Under a small drone's belly, a hatch 33.6 mm wide and 80.7 mm long must be closed by a cover that a user opens without tools, with 5 to 10 N of finger force. Taking the hatch's front edge and the belly's outer face as datum, the belly is 1.45 mm thick, and the wall in front has two 8 mm wide openings at 8.5 mm either side of the centre line. A 28 g cell, 30 × 54 × 9 mm, lies on the cover from 4.3 mm back, and a plug pair 5.2 mm thick rests on it at 71.7 mm; behind that there is 13 mm of height. The cover carries both through hard landings, with the ground 9.5 mm below the belly, and 100,000 are needed a year.

A 1.2 mm plate over an 80 mm hatch would sag under the cell, so two flanges 1.15 mm thick rise 6.5 mm beside it. They also butt on both ends of the hatch and keep the cover from sliding. The plate laps the belly by 1.6 mm at the sides and rear.

Two 7 mm wide tongues hook over the belly's front edge. At the rear a 10.4 mm wide latch leg, 1.1 mm thick, hangs from a stiff wall, with a barb over the belly and a finger tab below. Hanging it from the top gives it bending length in little room.

The cover is one ABS moulding; one mould half also forms the gap in the latch and the undersides of barb and tongues. I estimate 7 N at the tab to open it. That puts 7 × 11.8 / 2.36 = 35 MPa in the leg's root, close to ABS's yield, so latch life must be tested.

The model, in CadQuery:

```python
"""Battery cover, as it sits in the drone: y runs rearward, with the hatch's front edge at y = -27.3; z runs up from the ground, with the belly's outer face at z = 9.5."""

import cadquery as cq

SKIN = 1.45
RIB_DRAFT = 0.7
PLAY = 0.2
BELLY_Z = 9.5
FLOOR_Z = BELLY_Z + SKIN
BAY_HALF = 16.8
BAY_FRONT = -27.3
BAY_END = 31.5
HATCH_END, COVER_T, COVER_LAP, COVER_PLAY = 53.4, 1.2, 1.6, 0.1
FLANGE_T, FLANGE_H = 1.15, 6.5
TONGUE_X, TONGUE_W, TONGUE_L, TONGUE_T = 8.5, 7, 2.2, 1.4
LATCH_W, LATCH_T, LATCH_TOP, LATCH_SPAN, LATCH_WALL, LATCH_LEAN, TAB_OUT = 10.4, 1.1, 21.5, 5.8, 2, 1, 0.6
BARB, BARB_Z = 1.1, FLOOR_Z + 0.45
ARM_DRAFT = 1


def block(x0, x1, y0, y1, z0, z1, draft=0.0):
    return (
        cq.Workplane("XY", origin=((x0 + x1) / 2, (y0 + y1) / 2, z0))
        .rect(x1 - x0, y1 - y0)
        .extrude(z1 - z0, taper=draft)
    )


def upright(profile, half):
    """A (y, z) outline, drawn out to both sides along x."""
    return cq.Workplane("YZ").polyline(profile).close().extrude(half, both=True)


def latch_profile():
    """The cover's latch, as (y, z): a stiff wall, and the leg that hangs from it with its barb and its finger tab."""
    low, out = BELLY_Z - COVER_T, HATCH_END - COVER_PLAY
    y0, roof, tab = out - LATCH_SPAN, LATCH_TOP - LATCH_WALL, BELLY_Z - COVER_T - TAB_OUT
    return [(y0, low), (y0 + LATCH_WALL, low), (y0 + LATCH_WALL + 0.2, roof), (out - LATCH_T - LATCH_LEAN, roof), (out - LATCH_T, FLOOR_Z), (out - LATCH_T, tab), (out, tab),
            (out, BARB_Z), (out + BARB, BARB_Z), (out + BARB, BARB_Z + 0.5), (out - 0.5, BARB_Z + 3.8), (out - LATCH_LEAN - 0.1, LATCH_TOP), (y0 + 0.2, LATCH_TOP)]


def latch_width():
    return block(-LATCH_W / 2, LATCH_W / 2, HATCH_END - 10, HATCH_END + 5, BELLY_Z - COVER_T - TAB_OUT, LATCH_TOP + 1, ARM_DRAFT)


low, half, side_x = BELLY_Z - COVER_T, BAY_HALF + COVER_LAP, BAY_HALF - PLAY - FLANGE_T / 2
front, end, root, top = BAY_FRONT + COVER_PLAY, HATCH_END - COVER_PLAY, HATCH_END - COVER_PLAY - LATCH_SPAN, BELLY_Z + FLANGE_H

latch = upright(latch_profile(), LATCH_W).intersect(latch_width())

flange = upright(
    [(front, low + 0.6), (end, low + 0.6), (end, FLOOR_Z), (end - 1, FLOOR_Z + 1.5), (BAY_END - 2, top), (front + 14, top), (front + 1, FLOOR_Z + 1.5), (front, FLOOR_Z)],
    FLANGE_T,
).intersect(block(-FLANGE_T / 2 - 0.05, FLANGE_T / 2 + 0.05, front - 1, end + 1, low, top, 0.5))

cover = (
    block(-half, half, front - 0.05, HATCH_END + COVER_LAP, low, BELLY_Z)
    .edges("|Z and <Y").fillet(1.5)
    .edges("|Z and >Y").fillet(3)
    .faces("<Z").chamfer(0.4)
    .cut(block(-LATCH_W / 2 - 1.2, LATCH_W / 2 + 1.2, root + LATCH_WALL, HATCH_END + 5, low - 1, BELLY_Z + 1))
    .union(latch)
    .union(block(-side_x, side_x, root + 0.15, root + LATCH_WALL - 0.15, BELLY_Z - 0.3, FLOOR_Z + 2, RIB_DRAFT))      # ties the latch to the flanges
)
for side in (-1, 1):
    x, under_tongue = side * TONGUE_X, FLOOR_Z + PLAY
    cover = (
        cover.union(flange.translate((side * side_x, 0, 0)))
        .union(block(x - TONGUE_W / 2, x + TONGUE_W / 2, front, front + TONGUE_T, BELLY_Z - 0.3, under_tongue + TONGUE_T))
        .union(block(x - TONGUE_W / 2, x + TONGUE_W / 2, BAY_FRONT - TONGUE_L, front + TONGUE_T, under_tongue, under_tongue + TONGUE_T))
    )
cover = cover.union(block(-side_x, side_x, front + 0.1, front + TONGUE_T - 0.1, BELLY_Z - 0.3, FLOOR_Z + 0.6))      # and the tongues

result = cover
```
